Holds a lithium-ion pack down on a steel tray in a rover that gets knocked about. Datum: tray surface under the pack's centre, mm.
- Pack 69 (x) x 56 (y) x 19 high, 0.15 kg, in a soft sleeve. Its long sides are rounded and widest at z 9.5.
- It must stay put in every direction at 3 g, or 4.4 N.
- A foam pad, 60 x 20 x 6, goes between this piece and the pack, squeezed to 4.
- M3 threads in the tray at x ±44.5, y 0.
- Leads leave the +x end at y 14 to 19.
- The tray's side wall stands at y -32.
- Technicians swap the pack with a screwdriver. 600 a year.

4.4 N is little, so the shape matters more than the strength. I cut the strap from 1.2 mm galvanised sheet and fold it six times: feet, legs and ears. Tumbling takes off burrs that could cut the sleeve.

The strap is a 20 mm band over the pack. Its legs stand 70.5 mm apart inside, 0.75 mm off each end of the pack, and stop it lengthwise. At 20 mm wide they leave the leads free, which pass about 3 mm or more beyond the leg's edge. The underside lies at 23 mm, which squeezes the pad by 2 mm.

Two ears fold down from the middle of the band to hold the pack sideways. They reach to 6.2 mm above the tray, because they must pass the pack's widest line at 9.5 mm; shorter ones would let the rounded side ride under. Outside they come to 30 mm, 2 mm from the tray's wall. The feet have 3.4 mm holes for the two screws.

The model, in build123d:

```python
"""Battery strap."""

from build123d import *

SHEET = 1.2
BEND = 1.2  # inside radius of every bend
M3_CLEAR = 3.4
BATTERY = (69, 56, 19)
BATTERY_PLAY = 1.5
PAD = (60, 20, 6)
PAD_SQUEEZE = 2
STRAP_L = 100
STRAP_W = 20
STRAP_SPAN = BATTERY[0] + BATTERY_PLAY
STRAP_EAR = 18  # depth of the ears that keep the pack sideways
STRAP_H = BATTERY[2] + PAD[2] - PAD_SQUEEZE
STRAP_SCREWS = 89
DOWN = (Align.CENTER, Align.CENTER, Align.MAX)


def symmetric(half):
    """An outline from the points of its right half."""
    return [*half, *[(-u, v) for u, v in reversed(half)]]


def flange(wall, reach, width):
    """A bend and its wall, hanging from a top face at z = 0, with its outside at x = reach."""
    outer = BEND + SHEET
    with BuildPart() as folded:
        with BuildSketch(Plane.XZ):
            with Locations((reach - outer, -outer)):
                Circle(outer)
                Circle(BEND, mode=Mode.SUBTRACT)
                Rectangle(outer, outer, align=Align.MIN, mode=Mode.INTERSECT)
        extrude(amount=width / 2, both=True)
        with BuildSketch(Plane.YZ.offset(reach)):
            add(wall)
        extrude(amount=-SHEET)
    return folded.part


inner, outer = STRAP_SPAN / 2, STRAP_SPAN / 2 + SHEET
bend, reach = BEND + SHEET, (BATTERY[1] + BATTERY_PLAY) / 2 + SHEET
with BuildSketch() as ear:
    with Locations((0, -bend)):
        Rectangle(STRAP_W, STRAP_EAR - bend, align=(Align.CENTER, Align.MAX))
    fillet(ear.vertices().group_by(Axis.Y)[0], 2)
with BuildPart() as strap:
    with BuildSketch(Plane.XZ) as section:
        Polygon(*symmetric([(inner, STRAP_H), (inner, 0), (STRAP_L / 2, 0), (STRAP_L / 2, SHEET), (outer, SHEET), (outer, STRAP_H + SHEET)]), align=None)
        levels = section.vertices().filter_by(lambda v: abs(v.X) < outer + 1).group_by(Axis.Y)
        fillet(levels[1] + levels[2], BEND)
        levels = section.vertices().filter_by(lambda v: abs(v.X) < outer + 1).group_by(Axis.Y)
        fillet(levels[0] + levels[-1].filter_by(lambda v: abs(v.X) > inner), BEND + SHEET)
    extrude(amount=STRAP_W / 2, both=True)
    with Locations((0, 0, STRAP_H + SHEET)):
        Box(STRAP_W, 2 * (reach - bend), SHEET, align=DOWN)
        with PolarLocations(0, 2, start_angle=90):
            add(flange(ear.sketch, reach, STRAP_W))
    upright = strap.edges().filter_by(Axis.Z)
    fillet(upright.group_by(lambda e: round(abs(e.center().X), 3))[-1] + upright.sort_by_distance((0, 0, STRAP_H))[:4], 2)
    with GridLocations(STRAP_SCREWS, 0, 2, 1):
        Hole(M3_CLEAR / 2)

result = strap.part
```
